Background: a wheel motor's fixed 16 mm axle lies in a groove under an aluminium carrier. This part holds it up in the groove and stops it from turning.

Requirements, from the axle's axis, with x across the axle, y along it and y = 0 at the carrier's middle:

- The axle has a flat underneath, 7 mm below the axis, 7.7 mm wide and as long as the carrier.
- The carrier is 38 mm wide in y, with a brake against one face. Its underside has a step 43 mm wide in x, whose roof is 6.5 mm below the axis.
- Four M5 screws come down through the carrier at (±14, ±8), tightened to 4 N m, about 4 kN each.
- Bearing flanges start at x = ±27.5. A fixed plate comes to 20 mm below the axis.
- Motor torque: 9 N m, both ways.
- Mopped floors; 1,200 a year.

Four screws pull with 16 kN in all, and the part bears only on the narrow flat between them, so it is a beam bent over its middle. Each pair of screws pulls with 8 kN at 14 mm, and the flat spreads the reaction, which leaves 8,000 x (14 − 1.9) = 97 N m. A plate 37 mm wide and 10 mm thick has 617 mm³, so it sees 157 MPa; S235 yields at 235. At 8 mm it would see 245 and yield.

The plate is 42 x 37 mm. It enters the 43 mm step with 0.5 mm each side and stays 0.5 mm below the roof, so all the force goes into the axle. Its lower face is 17 mm below the axis, 3 mm above the fixed plate.

Along the axle it stays 0.5 mm short of each of the carrier's faces. At 38 mm, like the carrier, it would have no gap to the brake, and a laser-cut edge only 0.1 mm proud would hold the brake off the carrier's face.

Before the axle could turn, it would have to lift the plate over the flat's edge: 16 kN x 3.8 mm = 61 N m, against 9.

It is laser cut. The M5 threads are tapped straight into its 10 mm, so no nuts hang below. Zinc keeps off rust.

CAD program (CadQuery, mm):

```python
"""Shaft clamp. Is drawn up against the motor shaft's flat by four M5 screws at 4 N m.

z = 0 is its lower face, 17 mm below the shaft's axis; its upper face meets the flat.
"""

import cadquery as cq

CARRIER_SIZE = (132, 38, 34)
CLAMP_GAP = 0.5  # short of each of the carrier's faces, so that the brake seats on the carrier
CLAMP_SIZE = (42, CARRIER_SIZE[1] - 2 * CLAMP_GAP, 10)
CLAMP_SCREWS = [(x, y) for x in (-14, 14) for y in (-8, 8)]

clamp = (
    cq.Workplane("XY")
    .box(*CLAMP_SIZE, centered=(True, True, False))
    .edges("|Z")
    .fillet(4)
    .faces(">Z")
    .workplane(origin=(0, 0, 0))
    .pushPoints(CLAMP_SCREWS)
    .hole(5)
)

result = clamp
```
